The user holds this push-button down with one finger for as long as the tool runs, so the force must stay under 5 N.

Zero is the inner face of the housing wall; plus is outward. The wall is 3.2 thick, with a 5.6 mm hole. Behind it is a round chamber, 12.6 across, that ends on solid stops at −2.6. The housing closes in two halves round the button.

A microswitch sits on the same centreline. Its plunger is 1.6 across, with its tip at −1.8; it needs 1.5 N and must be pressed 0.8 mm and no more. The return spring is 3.3 outside and 2.7 inside, 10 long free, with a rate of 0.42 N/mm. It stands on the switch at −2.7, round the plunger, and should be about 6 long when fitted.

The parts behind are at mains potential. 5,000 a year.

Mains parts lie behind it, so the button is flame-retardant, glass-filled nylon, injection moulded in a straight pull.

An 11.4 mm flange, 1.2 mm thick, keeps it in the housing and sets the stroke: 2.6 − 1.2 = 1.4 mm to the solid stops. The first 0.6 mm is free and the last 0.8 mm moves the plunger, so the stops, not the switch, take a hard push.

The stem is 5.3 mm at its tip, rounded 0.8 mm for the finger. It stands 2 mm proud of the wall and still 0.6 mm when pressed.

Spring and plunger share the centreline, so the stem is hollow. A pocket 4.6 mm deep houses the spring, and a 2 mm pin inside the coils presses the plunger. The spring is then 6.1 mm long. The force is 3.9 × 0.42 = 1.6 N at rest, and 5.3 × 0.42 + 1.5 = 3.7 N fully pressed.

The model, in build123d:

```python
"""Button. The flange's back lies on z = 0."""

import math
from build123d import *

BARREL_R = 26.5
DRAFT = 0.6
BUTTON_D = 5.4
BUTTON_TOP = 30.2
BUTTON_SEAT = 25
BUTTON_FLANGE_D = 11.4
BUTTON_FLANGE_T = 1.2
RETURN_D = 3.3
RETURN_POCKET = 4.6
BUTTON_HIGH = BUTTON_TOP - BUTTON_SEAT + BUTTON_FLANGE_T
LOW = (Align.CENTER, Align.CENTER, Align.MIN)


def post(x, y, d, tip=0, root=BARREL_R + 1):
    """A drafted round post of that size at its tip."""
    way = Plane((x, y, tip), z_dir=(0, 0, root - tip))
    return Solid.make_cone(d / 2, d / 2 + abs(root - tip) * math.tan(math.radians(DRAFT)), abs(root - tip), way)


with BuildPart() as button:
    Cylinder(BUTTON_FLANGE_D / 2, BUTTON_FLANGE_T, align=LOW)
    add(post(0, 0, BUTTON_D - 0.1, BUTTON_HIGH, 0))
    fillet(button.edges().sort_by(Axis.Z)[-1], 0.8)
    add(post(0, 0, RETURN_D + 0.3, RETURN_POCKET, 0), mode=Mode.SUBTRACT)
    add(post(0, 0, 2, 0, RETURN_POCKET))  # presses the plunger, through the spring

result = button.part
```
